The sheet-metal body of a tracked machine has a front section and a hood whose 3 mm roofs meet edge to edge with a 2 mm gap, undersides level, over a width of 512 mm. A part is wanted that ties the two roofs together and holds them level, stays with the front section when the hood is lifted straight off, and lets the hood be fastened from above with M8 bolts. The hood's roof has three 9 mm holes for them, 20 mm behind its front edge: one 190 mm to each side of the strap's middle, and one 30 mm to the right of it, seen facing forward. The front section weighs about 70 kg and is shaken with up to 3 g, so the joint sees about 2 kN; it stands in the rain, and twenty are needed a year.

A flat strap under the gap does this with one piece. It is laser-cut from S235, the same weldable steel as the sheets need.

The strap is 70 mm wide. Of this, 28 mm lie under the front section's roof and are welded to it, and 42 mm reach out as a ledge on which the hood's roof comes to rest. Nothing stands above the ledge, so the hood lifts off freely.

Three M8 threads lie 22 mm out on the ledge, under the hood's holes. The middle one is off centre, so the strap's upper face is marked before welding: upside down, that thread would miss its hole by 60 mm. The strap is 8 mm thick, which gives each thread a length equal to its diameter without a loose nut that nobody could reach under the closed roof. Three bolts share the 2 kN easily.

At 440 mm it spans most of the 512 mm seam and keeps both edges level. The threads are cut after welding.

CAD program (CadQuery, mm):

```python
"""Seam strap."""

import cadquery as cq

WEB_T = 8
SEAM_STRAP = (-28, 42, 220)
SEAM_BOLTS = [(22, y) for y in (-190, 30, 190)]

front, rear, half = SEAM_STRAP

result = (
    cq.Workplane("XY")
    .center((front + rear) / 2, 0)
    .rect(rear - front, 2 * half)
    .extrude(-WEB_T)
    .edges("|Z")
    .fillet(8)
    .cut(cq.Workplane("XY").pushPoints(SEAM_BOLTS).circle(8 / 2).extrude(-WEB_T))
)
```
